- Shuts the mouth of a grain hopper on a robot, and swings up 32° to let the grain out.
- Datum: its hinge axis; x forward, z up. It is welded to a hinge tube of Ø20, 549 long, which a lever at its middle turns.
- The mouth lies between two upright side sheets, inner faces 552 apart. Their front edges run from (−6, 30) to (259, −240), drop to (259, −262), go back to (179, −268) and down to the floor.
- The floor's top is at z −348 and ends at x 176.
- Small side wings will be welded to its ends to cover the notches in the side sheets.
- Grains are 3 mm across, and none may fall out when it is shut.
- Load: up to 475 N of grain, centred about 200 mm from the hinge. Beyond that, the drive that holds it shut gives way.
- Food contact, steam, daily washing.
- 50 a year.

From the hinge the mouth slopes forward, then turns back under to the floor. One sheet with a single bend follows it: 332 mm down at 46°, then 131 mm back to the floor's edge. The bend also stiffens the free edge.

The width is 550, so 1 mm stays open at each side. The lower edge stops about 0.8 mm from the floor's edge. While the gate is unloaded, both gaps are well under a grain, and metal never rubs on metal. The upper edge lies on the hinge tube, where it is welded along its whole length.

Even without its ribs, the sheet bears the load at that weld: 475 N × 200 mm on a section 550 wide. At 3 mm this gives 115 MPa. At 2 mm it would be 259 MPa, above the yield of 304, about 205.

Strong enough, the plain sheet would still be too limber. Held only at the tube, it would bend by 475 N × (200 mm)³ / (3 × 200 GPa × 1238 mm⁴) = 5 mm at the load's centre and 10 mm at the bend, and its lower edge would come about 12 mm off the floor's edge. So grain would fall out of the shut gate. Two ribs, each 5 thick and 30 high, prevent this. Both are welded all round, so that no grain lodges under them.

The first runs down the middle of the inner face, from the tube to the bend, and is welded to the sheet, the tube and the lever. Its foot fits round the lever's corner. With 200 mm of the sheet it has 44,400 mm⁴, 36 times as much as the plain sheet, and gives 0.3 mm at the bend. Its free edge bears 60 MPa.

The second stands on the outer face, along the upper edge, and stiffens the tube, which is held only at its ends, 534 apart. The lever, 150 long, pulls up at the tube's middle with 633 N, 440 N of it square to the sheet; with the grain this makes up to 915 N. The tube and the 90 mm of sheet that work with it have 17,600 mm⁴, and would give 0.8 mm. As this also tilts the lever, the bend would move 2.1 mm. With the rib they have 74,400 mm⁴, and these figures fall to 0.2 and 0.5 mm.

The lever's own bending adds about 0.3 mm. So the bend moves 1.1 mm in all, and the gap at the floor's edge grows from 0.8 to about 2 mm under the full load. Without the second rib it would pass 3 mm.

The tube's bushes and the lever's pin have 0.3 mm of play each. The load takes up half of both, which turns the gate by 0.3 mm in 150 and opens the gap by another 0.7, to about 2.7 mm. This is still less than a grain, but leaves only 0.3 mm for errors of bending and welding, so each shut gate is tried with a 3 mm gauge under the full load.

304 stands the grain and the washing. At 50 a year the sheet and its ribs are laser-cut, the sheet is bent on a press brake, and the whole is passivated after welding.

CAD program (FreeCAD, mm):

```python
"""Gate, shut. The hinge axis lies at x 76, z -450, and the middle of the width at y 0."""

import math
import FreeCAD as App
import Part
from FreeCAD import Vector


def polar(radius, angle, about):
    return (about[0] + radius * math.cos(math.radians(angle)), about[1] + radius * math.sin(math.radians(angle)))


def heading(a, b):
    return math.degrees(math.atan2(b[1] - a[1], b[0] - a[0]))


def prism(points, low, high):
    """The solid inside (x, z) points, from one y to another; a third number rounds that corner."""
    corners = [Vector(p[0], low, p[1]) for p in points]
    solid = Part.Face(Part.makePolygon(corners + corners[:1])).extrude(Vector(0, high - low, 0))
    for x, z, r in (p for p in points if len(p) == 3):
        middle = Vector(x, (low + high) / 2, z)
        solid = solid.makeFillet(r, [e for e in solid.Edges if e.CenterOfMass.distanceToPoint(middle) < 0.001])
    return solid


def bends(points):
    """The angle of each bend of a folded sheet; positive turns left."""
    return [(heading(b, c) - heading(a, b) + 180) % 360 - 180 for a, b, c in zip(points, points[1:], points[2:])]


def folded(points, thickness, low, high):
    """A folded sheet. points: one face, with inside radii; the metal lies to its left."""
    turns = [0, *bends(points), 0]
    ways = [heading(points[0], points[1]), *(heading(a, b) for a, b in zip(points, points[1:]))]
    near = [(*p[:2], *(r + thickness * (t > 0) for r in p[2:])) for p, t in zip(points, turns)]
    far = [(*polar(thickness / math.cos(math.radians(t / 2)), w + 90 + t / 2, p), *(r + thickness * (t < 0) for r in p[2:]))
           for p, w, t in zip(points, ways, turns)]
    return prism(near + far[::-1], low, high)


ADAPTER = (196, 14, 120, 60, 60)  # flange, its thickness, hub, height, bore
TOOL_PLATE = 12
POST_LENGTH = 278
LEG_LENGTH = 42
BOX_TOP = -ADAPTER[3]
BOX_FLOOR = BOX_TOP - TOOL_PLATE - POST_LENGTH
LEG_FOOT = BOX_FLOOR - TOOL_PLATE - LEG_LENGTH
LID_TOP = LEG_FOOT - TOOL_PLATE
SHEET, GATE_THICKNESS, LID_THICKNESS, HOPPER_HALF = 2, 3, 4, 278
RIM = LID_TOP - LID_THICKNESS
HOPPER = [(-240, RIM), (-240, -680, 58), (65, -800, 4), (252, -800)]
FLOOR_LEVEL = HOPPER[2][1] + SHEET
CHEEK_FACE = HOPPER_HALF - SHEET
HINGE = (76, -450)
HINGE_TUBE = 20
GATE_SLOPE, GATE_GAP = -46, 1  # no gap round the shut gate is wider while it is unloaded; grains are 3 across
GATE_HALF, GATE_START = CHEEK_FACE - GATE_GAP, polar(HINGE_TUBE / 2, GATE_SLOPE + 90, polar(-2, GATE_SLOPE, HINGE))
GATE_KNEE, GATE_TIP = (*polar(332, GATE_SLOPE, GATE_START), 4), (250, FLOOR_LEVEL + 2)
RIB, RIB_HEIGHT = 5, 30  # both ribs are drawn 1 into the sheet that they are welded to
RIB_KNEE, EDGE_FOOT = (GATE_KNEE[0] + 1, GATE_KNEE[1]), polar(2, GATE_SLOPE, GATE_START)
# The middle rib starts just clear of the hinge tube, and its first three points fit the lever's corner.
MIDDLE_RIB = [(HINGE[0], HINGE[1] - 15), (HINGE[0], HINGE[1] - 22), (HINGE[0] - 9, HINGE[1] - 25),
              polar(RIB_HEIGHT + 2, heading(GATE_KNEE, GATE_TIP), RIB_KNEE), RIB_KNEE, polar(-320, GATE_SLOPE, RIB_KNEE)]
# The edge rib stiffens the hinge tube; it stops 3 short of the sheet's ends, for its weld.
EDGE_RIB = [polar(GATE_THICKNESS + RIB_HEIGHT, GATE_SLOPE + 90, EDGE_FOOT), polar(GATE_THICKNESS - 1, GATE_SLOPE + 90, EDGE_FOOT)]

gate = folded([GATE_START, GATE_KNEE, GATE_TIP], GATE_THICKNESS, -GATE_HALF, GATE_HALF)
middle_rib = prism(MIDDLE_RIB, -RIB / 2, RIB / 2)
edge_rib = folded(EDGE_RIB, RIB, 3 - GATE_HALF, GATE_HALF - 3)

result = gate.fuse(middle_rib).fuse(edge_rib).removeSplitter()
Part.show(result)
```
